Inside a robot joint, the fixed ring of a strain wave gear has to be held concentric with the output bearing. Design the part between them; we need 300 a year. Peak torque is 1,140 Nm, and the gear runs in grease.

All depths are from the joint's front face. The bearing's outer ring is Ø165 and ends at 40. The seat around it runs on to 44, and is free for centring. Ten M8 screws come through on Ø148 and reach 53.5.

The gear's ring is Ø155 and bears on its front face at 66. Ten M8 screws on Ø140 come from behind and reach forward to 49. The turning cup inside is Ø114.

The motor's case closes the rear at 96, with a 3 mm long Ø155 spigot and four M5 screws on Ø168. The housing's bore is 186.

The joint's torque passes through two screw circles. With a friction coefficient of 0.15, the gear's ten M8 at a radius of 70 mm need about 11 kN each, well within a class 12.9 screw. They get 17 mm of thread, about two diameters. The bearing's ten, at 74 mm, need about 10 kN each and get 13.5 mm, about 1.7 diameters. So 6061-T6 is strong enough for both.

I turn the case from both ends. In front, a short Ø165 pilot enters the free part of the bearing's seat. At the rear, one Ø155 bore centres both gear ring and motor case, which saves a separate register. Outside it is Ø180, 3 mm clear of the housing all round.

Between the two seats remains a solid ring about 25 mm thick, tapped from both sides. Its Ø118 bore leaves the cup 2 mm of room all round and keeps the grease close to the teeth. The front bore opens to Ø128.5 for 1 mm.

CAD program (CadQuery, mm):

```python
"""Large gear case."""

import math
import cadquery as cq

PITCH = {5: 0.8, 8: 1.25}
CLOSE = 0.03
LEAD_IN = 0.5
FRONT_WALL = 18
CASE_SCREWS = 4

count = 10  # screws in each of the main circles
roller = (80, 165, 22)  # crossed roller bearing: bore, outside, width
ring_bolts = (8, 148, 8.5, 45)  # through front ring and outer ring into the gear case: thread, circle, depth of seat, length
cup = (114, 58, 72, 8)  # outside, length, boss diameter, boss thickness
spline = (155, 26)  # outside, width
spline_bolts = (8, 140)  # thread, circle
spline_count = 10
gear_case = 180
case_bolts = (5, 168)  # thread, circle

roller_back = FRONT_WALL + roller[2]
hub_back = roller_back + 2 - cup[3]
cup_back = hub_back + cup[1]
spline_front = cup_back - spline[1]
gear_back = cup_back + 4


def tap_drill(d):
    return round((d - PITCH[d]) * 20) / 20


def tapped(d, depth):
    """A blind thread, drilled three pitches deeper."""
    core, floor = tap_drill(d), depth + 3 * PITCH[d]
    return (
        cq.Workplane("XZ")
        .polyline([
            (0, 1), (d / 2, 1), (d / 2, -depth), (core / 2, -depth), (core / 2, -floor),
            (0, -floor - core / 2 / math.tan(math.radians(70))),
        ])
        .close()
        .revolve(360, (0, 0, 0), (0, 1, 0))
        .val()
    )


# Holds the circular spline on the bearing's outer ring, and keeps the grease in.
front, room, relief = -roller_back, cup[0] + 4, (roller[0] + roller[1]) / 2 + 6
pilot = roller[1] - CLOSE
case = (
    cq.Workplane("XZ")
    .polyline([
        (relief / 2, front), (pilot / 2, front), (pilot / 2, front - 5), (gear_case / 2, front - 5),
        (gear_case / 2, -gear_back), (spline[0] / 2, -gear_back), (spline[0] / 2, -spline_front),
        (room / 2, -spline_front), (room / 2, front - 1), (relief / 2, front - 1),
    ])
    .close()
    .revolve(360, (0, 0, 0), (0, 1, 0))
)

innermost, outermost = cq.selectors.RadiusNthSelector(0), cq.selectors.RadiusNthSelector(-1)
case = case.edges(outermost).chamfer(LEAD_IN)
case = case.faces(">Z").edges(outermost).chamfer(LEAD_IN)
case = case.faces("<Z").edges(innermost).chamfer(LEAD_IN)
case = case.edges(innermost).edges("<Z").chamfer(LEAD_IN)

thread, pcd, seat, length = ring_bolts
case = case.cut(
    cq.Workplane("XY", origin=(0, 0, front))
    .polarArray(pcd / 2, 0, 360, count)
    .eachpoint(tapped(thread, seat + length - roller_back + 1.5))
)
case = case.cut(
    cq.Workplane("XY", origin=(0, 0, -spline_front))
    .polarArray(spline_bolts[1] / 2, 180 / spline_count, 360, spline_count)
    .circle(spline_bolts[0] / 2)
    .extrude(spline_front - roller_back + 1)
)
case = case.cut(
    cq.Workplane(cq.Plane(origin=(0, 0, -gear_back), xDir=(1, 0, 0), normal=(0, 0, -1)))
    .polarArray(case_bolts[1] / 2, 180 / CASE_SCREWS, 360, CASE_SCREWS)
    .eachpoint(tapped(case_bolts[0], 12))
)

result = case
```
